This piece joins a drone motor's magnet ring, bearings and propeller. Datum: the motor's mounting face, z toward the propeller.

Two bearings of 32 mm outside diameter lie at z = 18 to 27 and 38 to 47; their outer rings turn with the piece. A spacer 11 mm long keeps the outer rings apart, and a fixed shaft, 18 mm thick just below the bearings, carries the inner ones. The magnet ring offers a ledge at z = 46, from 94 to 118 mm diameter, in a 118 mm register, with four M4 threads on a 52 mm radius. The propeller's seat lies on top at z = 50. It needs M6 threads at ±28 mm and, square to them, M5 threads at ±24 mm, and its 31.9 mm ring enters 3 mm to hold the upper bearing.

Fixed parts fill the middle up to z = 15, and the space outside 72 mm diameter up to z = 41. Expect 20 N m of torque, 280 N of thrust, 21 N m of tilting, warmth and rain. 1,600 a year.

Bearings, magnets and propeller must share one axis, so I turn the piece from 6061-T6 and cut the bearing bore and the magnet ring's register in one chucking.

The bearing tube is 38 mm outside. It starts at z = 16, 1 mm above the fixed middle, with a 2 mm lip bored to 28 mm under the lower ring. The outer rings turn under the load and would creep in a loose seat, so the bore is 31.98 mm JS7, a tight fit when cold in all but the loosest pairs. The fit alone doesn't hold them when warm: at 50 K of warming the aluminium outgrows the steel rings by 0.019 mm, and the mean squeeze is only 0.015 mm. The rings must therefore be pressed into bare metal with a high-temperature retaining compound.

From z = 38 a collar of 68 mm gives the propeller's screws 12 mm of thread. It passes inside the 72 mm limit. Beyond it a 4 mm flange reaches out to 117.9 mm and lies on the magnet ring's ledge. Four M4 screws at 52 mm pass the 20 N m on with 96 N each.

CAD program (CadQuery, mm):

```python
"""Rotor cap."""

import cadquery as cq

CLEAR = {3: 3.4, 4: 4.5, 5: 5.5, 6: 6.6}
LEAD = 0.5
MOTOR_TOP = 50
CAP_T = 4
CAP_D = 118
BEARING_D = 32
BEARING_ZS = (18, 38)
BEARING_SEAT = BEARING_D - 0.02
CAP_SCREW_R = 52
PIVOT_R = 28
POST_R = 24
CAP = [(38, 16), (38, BEARING_ZS[1]), (68, BEARING_ZS[1]), (68, MOTOR_TOP - CAP_T), (CAP_D - 0.1, MOTOR_TOP - CAP_T), (CAP_D - 0.1, MOTOR_TOP)], [(28, 16), (28, BEARING_ZS[0]), (BEARING_SEAT, BEARING_ZS[0]), (BEARING_SEAT, MOTOR_TOP - LEAD), (BEARING_SEAT + 1, MOTOR_TOP)]


def turned(outside, inside):
    """Revolves (diameter, z) profiles about z."""
    profile = [(d / 2, z) for d, z in outside + inside[::-1]]
    return cq.Workplane("XZ").polyline(profile).close().revolve(360, (0, 0, 0), (0, 1, 0))


cap = (
    turned(*CAP)
    .faces(">Z")
    .workplane(origin=(0, 0, MOTOR_TOP))
    .pushPoints([(s * PIVOT_R, 0) for s in (1, -1)])
    .hole(6)
    .pushPoints([(0, s * POST_R) for s in (1, -1)])
    .hole(5)
    .polarArray(CAP_SCREW_R, 0, 360, 4)
    .hole(CLEAR[4])
)

result = cap
```
